- A flat conveyor belt sometimes runs backward. Small parts must then not ride over its drive roller and fall off.
- Parts: 14 to 18 mm across, up to 150 g, arriving at 0.22 m/s.
- Datum: the belt's upper surface, above the drive roller's axis. The belt is flat up to that point.
- Two steel side plates stand 200 mm apart, and their top edges are 33.5 mm above the belt.
- Each plate has two M6 threads, 20.5 mm above the belt: one 10 mm before the axis, one 16 mm past it.
- Chutes that feed the belt end 32 mm before the axis. No part may land behind the stop.
- The belt must never rub on it. 25 a year.

A low wall across the belt is enough; the work lies in placing it. It must stand where the belt is still flat, yet close behind the chutes. I put its face 30 mm before the axis, which leaves a 2 mm gap to them.

The lower edge is 2.5 mm above the belt. The belt can't rub, and a 14 mm part can't wedge under it. From there the wall rises 31 mm, flush with the side plates and well above the largest part.

It is a folded channel of 1.9 mm stainless, 199 mm over its flanges, give or take 0.5 mm. At the conveyor's full 200 mm it has no play between the plates: a channel folded 0.5 mm too wide won't go in. At 199 mm it has 0.5 to 1.5 mm, and the screws draw the flanges out to the plates. The flanges run 56 mm back along the plates, past both threads on each side. Two screws a side keep the wall from tilting down on to the belt. The holes are 6.6 mm, and the screws go in from the inside.

Bare stainless leaves no paint to chip on to the belt.

The model, in OpenSCAD:

```openscad
// End stop. Keeps the parts on the pick belt when it reverses.
//
// x points up, from the wall's lower edge, 2.5 mm above the belt; y runs across, from the belt's middle;
// z points toward the parts, from the wall's back, 28 mm before the drive roller's axis.

$fn = 96;

SHEET = 1.9;
CLEAR_6 = 6.6;  // clearance hole for M6
PICK_LENGTH = 1220;
PICK_WIDTH = 200;
PICK_HIGH = 73;
DRUM_D = 75;
BAND = 2;
BELT_R = DRUM_D / 2;
END_STOP = [PICK_LENGTH - 28, BELT_R + BAND + 2.5];
END_STOP_SCREWS = [for (s = [18, 44]) [END_STOP[0] + s, 60]];
eps = 0.01;

// A section from bottom to top, with its two upper corners rounded.
module rounded_top(width, bottom, top, r) {
    hull() {
        for (side = [-1, 1])
            translate([side * (width / 2 - r), top - r]) circle(r);
        translate([-width / 2, bottom]) square([width, top - r - bottom]);
    }
}

// A sheet on z = 0 with both long edges bent down; width is over the flanges.
// The inner radius of the bends is t.
module channel(length, width, t, flanges) {
    rotate([90, 0, 90])
        linear_extrude(length)
            difference() {
                rounded_top(width, t - flanges, t, 2 * t);
                rounded_top(width - 2 * t, t - flanges - eps, 0, t);
            }
}

module cross_holes(points, width, d) {
    for (p = points)
        translate([p[0], -width / 2, p[1]])
            rotate([-90, 0, 0]) cylinder(d = d, h = width);
}

difference() {
    // folded to +/- 0.5, it still goes in between the side plates; the screws draw the flanges out
    channel(PICK_HIGH - END_STOP[1], PICK_WIDTH - 1, SHEET, 56);
    cross_holes([for (p = END_STOP_SCREWS) [p[1] - END_STOP[1], END_STOP[0] - p[0]]], PICK_WIDTH, CLEAR_6);
}
```
